On each side of a beach robot, a 10 mm steel frame plate stands inside the rubber track and a 6 mm outer beam runs parallel to it, 146 mm from the plate's face. This part holds the front end of the beam at that distance: it starts in a 16.2 mm hole in the plate and ends under a 6.6 mm hole in the beam, which has to come off for track changes. Its share of the track's peak pull is 450 N across its free end. The belt's guide horns come within 15 mm of its axis when the track is slack, and within 6.6 mm when the front road wheel is up on its stop and the belt is taut; wet salt sand falls on it all day, and 20 are needed a year.

This is a plain distance piece in the wettest part of the track, so I turn it from 316 stainless and leave it bright; there is no coat to chip.

A 16 mm spigot enters the plate by 7 of its 10 mm. The remaining 3 mm leave room for a weld from behind. The body is 20 mm in diameter, which stays at least 5 mm clear of the horns with the holes moved as below, and its shoulder sets the pin square on the plate. The last 21 mm are turned down to 16 mm.

With the front road wheel up on its stop, the horns reach to 6.6 mm from the axis of the present holes and the body's radius is 10 mm, so there they would strike it by 3.4 mm. A slimmer pin is no cure: at 12 mm it would clear them by only 0.6 mm, and the load below would put 65,700 / 170 = 386 MPa on it, far past yield. I therefore ask the designers of plate and beam to move the pin's holes in both up by 10 mm, which takes the axis 8.9 mm further from the belt and leaves 5.5 mm clear; the pin itself stays the same.

Taken as a cantilever, the pin sees 450 x 146 = 65.7 Nm at the plate. On the 16 mm spigot, the weakest section, that is 65,700 / 402 = 163 MPa, below the roughly 205 MPa at which 316 yields.

The outer end is tapped M6, 15 mm deep, so one screw frees this end of the beam and the pin stays in place.

The part in build123d (millimetres):

```python
"""Tie pin. Holds the outer beam's front end."""

import math
from build123d import *

HULL_X = 215
TRACK_X = 310
FRAME_T = 10
BEAM_IN = 61
FRAME_X = HULL_X + FRAME_T
ADD, CUT = Mode.ADD, Mode.SUBTRACT


def outline(corners, plane=Plane.XY):
    """A face through corners (x, y); a third number rounds that corner."""
    points, ends, edges = [Vector(c[0], c[1]) for c in corners], [], []
    for k, (corner, p) in enumerate(zip(corners, points)):
        if len(corner) < 3 or not corner[2]:
            ends.append((p, None, p))
            continue
        a, b = (points[k - 1] - p).normalized(), (points[(k + 1) % len(points)] - p).normalized()
        half = math.acos(a.dot(b)) / 2
        back = corner[2] / math.tan(half)
        ends.append((p + a * back, p + (a + b).normalized() * (corner[2] / math.sin(half) - corner[2]), p + b * back))
    for (start, middle, end), after in zip(ends, ends[1:] + ends[:1]):
        edges += [Edge.make_three_point_arc(start, middle, end)] if middle else []
        edges += [Edge.make_line(end, after[0])] if (after[0] - end).length > 1e-6 else []
    face = Face(Wire(edges))
    return plane * (face if face.normal_at().Z > 0 else -face)


def turned(profile, mode=ADD):
    """Revolves corners (radius, z) about the z axis."""
    revolve(outline(profile, Plane.XZ), Axis.Z, mode=mode)


def holes(plane, points, d, reach=12):
    """Holes square to a plane, `reach` to each side of it."""
    with Locations(plane), Locations(*points):
        Cylinder(d / 2, 2 * reach, mode=CUT)


CENTRE = TRACK_X - FRAME_X                           # from the frame's face to the middle of the track
spigot = 16
body = 20
journal = 16
shoulder = 40
end = BEAM_IN
thread = 6

with BuildPart() as pin:
    turned([(0, -7), (spigot / 2 - 0.5, -7), (spigot / 2, -6.5), (spigot / 2, 0), (body / 2, 0), (body / 2, CENTRE + shoulder), (journal / 2, CENTRE + shoulder),
            (journal / 2, CENTRE + end - 0.8), (journal / 2 - 0.8, CENTRE + end), (0, CENTRE + end)])
    holes(Plane.XY.offset(CENTRE + end), [(0, 0)], thread, 2.5 * thread)

result = pin.part
```
